A 19 m antenna boom swings out through 180 degrees on a single upright pin, once, and hits a stop. The pin stands in an 8 mm plate with a reamed hole of 9.97 mm; from that plate's underside, the boom's 12 mm thick tang lies at 44 to 56 mm and has an 8 mm bore, and a torsion spring of 12 mm inside diameter surrounds the pin between 9 and 42 mm. A size 6 retaining clip, 0.7 mm thick, keeps the tang on. The boom arrives with 14 N m against a post that touches it 25 mm from the pin's axis. There is no grease, as it works in vacuum. Two are needed a year.

The stop turns the arrival into a side load: 14 N m at 25 mm is 560 N on the pin, at the tang's middle. That is 42 mm above the plate, so the pin bends with 23.5 N m where it enters it. At 10 mm diameter this makes 240 MPa, which is why I choose quenched and tempered 42CrMo4; it yields at 650 MPa or more.

The pin is pressed 8 mm deep into the plate. Above that it is 11 mm thick, as much as the spring leaves room for, and the step carries the tang. The journal is turned to 7.91 mm. Nickel and a dry film add about 0.05 mm, which leaves 0.04 mm of play in the bore. A groove 0.2 mm above the tang takes the clip. It is turned 0.8 mm wide and 5.95 mm in diameter, which the coatings bring to 0.75 and 6 mm, so the 0.7 mm clip has 0.05 mm of play. Turned 0.75 mm wide, it would lose that play to the coatings on its two walls, and the clip might not go in. The press seat is masked from both the nickel and the dry film, so that it stays at 10 mm, 0.03 mm over its hole, and grips.

The part in FreeCAD (millimetres):

```python
"""Root pivot."""

import FreeCAD as App
import Part
from FreeCAD import Vector

WIRE = 2
COIL_R = 7
CLIP_GROOVE = 6
CLIP_T = 0.7
BOOM_OFF = 50
ROOT_PLATE_T = 8
POST_D = 10
TANG_T = 12
PIVOT_D = 8
PIVOT_JOURNAL = PIVOT_D - 0.09  # with room for nickel and dry film
PIVOT_GROOVE, PIVOT_GROOVE_W = CLIP_GROOVE - 0.05, CLIP_T + 0.1  # diameter and width, which the coatings bring to 6 and 0.75


def turned(section):
    """The solid of revolution about Z of a closed half section, given as (diameter, z)."""
    points = [Vector(d / 2, 0, z) for d, z in section]
    face = Part.Face(Part.makePolygon(points + points[:1]))
    return face.revolve(Vector(0, 0, 0), Vector(0, 0, 1), 360)


TANG_Z = (BOOM_OFF - TANG_T / 2, BOOM_OFF + TANG_T / 2)
PIVOT_CLIP_Z = TANG_Z[1] + 0.2
# The press seat, from z = 0 to ROOT_PLATE_T, is masked from nickel and dry film.
ROOT_PIVOT = [
    (0, 0),
    (POST_D - 2 * 0.5, 0),
    (POST_D, 0.5),
    (POST_D, ROOT_PLATE_T),
    (2 * COIL_R - WIRE - 1, ROOT_PLATE_T),
    (2 * COIL_R - WIRE - 1, TANG_Z[0]),
    (PIVOT_JOURNAL, TANG_Z[0]),
    (PIVOT_JOURNAL, PIVOT_CLIP_Z),
    (PIVOT_GROOVE, PIVOT_CLIP_Z),
    (PIVOT_GROOVE, PIVOT_CLIP_Z + PIVOT_GROOVE_W),
    (PIVOT_JOURNAL, PIVOT_CLIP_Z + PIVOT_GROOVE_W),
    (PIVOT_JOURNAL, PIVOT_CLIP_Z + 3 - 0.5),
    (PIVOT_JOURNAL - 2 * 0.5, PIVOT_CLIP_Z + 3),
    (0, PIVOT_CLIP_Z + 3),
]

result = turned(ROOT_PIVOT)
Part.show(result)
```
